We need 300 rear walls a year for the column of a heated wax station, each standing on the deck between side panels 615 mm apart and ending 258.5 above the deck, where the tank's lid passes over. Through it, for assembly and service, go an insulated tank 460 wide and 121 high, and a drip tray 529 wide whose underside then rests on the wall 41 above the deck; a removable cover closes the way. The wall also carries two lid hinges, 150 either side of the middle, each with two M4 screws 25 apart at 222.5 up, a pad 42 wide, 0.8 N m of friction torque and a need for height adjustment, as well as a mains inlet (cut-out 47.5 x 27.5, snaps for a 2 mm panel) 230 to one side and a 12 mm pedal socket 230 to the other, both 19 up.

This wall is mostly a doorway, with hinges above it and sockets below. It is a flat, laser-cut sheet of DC01 steel, powder coated after welding.

The sheet is 2 mm for stiffness at the hinges, and because the inlet's snaps take that thickness; the cut-out is masked, since paint would add to it. At the hinge slots the stress is low: 800 N mm / ((42 - 9) x 2² / 6) = 36 MPa.

The hatch is 560 x 162. That leaves 15.5 at each end of the drip tray and 41 over the tank's height. Its sill is 41 above the deck, so the tray lies on it, and the strip below has room for the 27.5 high inlet.

Each hinge screw has an upright slot 7 long, which lets it move 1.5 up or down until the lid lies flat. Four holes of 5.4 beside the hatch take clinch nuts, so the cover's screws need no loose nuts inside. Two tabs a side locate the wall in the side panels.

The model, in OpenSCAD:

```openscad
// Back. Heights count from the table that the station stands on; the deck's top is at 115.

$fn = 96;

T = 1.5;
DECK_Z = 115;
TOWER_W = 618;
TOP_Z = 375;
INNER_W = TOWER_W - 2 * T;
// the back is thicker, for the hinges
BACK_T = 2;
HATCH_W = 560;
HATCH_H = 162;
SILL_Z = 156;
HATCH_LAP = 15;
HATCH_Z = SILL_Z + HATCH_H / 2;
TAB = 20;
TAB_ZS = [140, 250];
CLINCH_HOLE = 5.4;
M4_HOLE = 4.5;
M12_HOLE = 12.3;
HINGE_X = 150;
HINGE_Z = 350;
HINGE_PITCH = 25;
INLET_AT = [230, 134];
PEDAL_AT = [-230, 134];
COVER_SCREWS = [for (x = [-1, 1], z = [-1, 1])
    [x * (HATCH_W + HATCH_LAP) / 2, HATCH_Z + z * (HATCH_H / 2 - HATCH_LAP)]];
HINGE_XS = [for (side = [-1, 1], k = [-1, 1]) side * HINGE_X + k * HINGE_PITCH / 2];
SIDE_TABS = [for (side = [-1, 1], z = TAB_ZS) [side * INNER_W / 2, z]];

module rounded_rectangle(w, h, r) {
    offset(r = r)
        square([w - 2 * r, h - 2 * r], center = true);
}

module upright_slot(length, width) {
    hull()
        for (side = [-1, 1])
            translate([0, side * (length - width) / 2])
                circle(d = width);
}

module back() {
    rotate([90, 0, 0])
        linear_extrude(BACK_T)
            difference() {
                union() {
                    translate([-INNER_W / 2, DECK_Z])
                        square([INNER_W, TOP_Z - T - DECK_Z]);
                    for (p = SIDE_TABS)
                        translate(p)
                            square([2 * T, TAB], center = true);
                }
                translate([0, HATCH_Z])
                    rounded_rectangle(HATCH_W, HATCH_H, 15);
                for (p = COVER_SCREWS)
                    translate(p)
                        circle(d = CLINCH_HOLE);
                // the hinges are set so that the lid lies flat
                for (x = HINGE_XS)
                    translate([x, HINGE_Z - HINGE_PITCH / 2])
                        upright_slot(7, M4_HOLE);
                // IEC 60320 C14 with fuse and switch; masked for painting, as its snaps take exactly 2
                translate(INLET_AT)
                    rounded_rectangle(47.5, 27.5, 1);
                translate(PEDAL_AT)
                    circle(d = M12_HOLE);
            }
}

back();
```
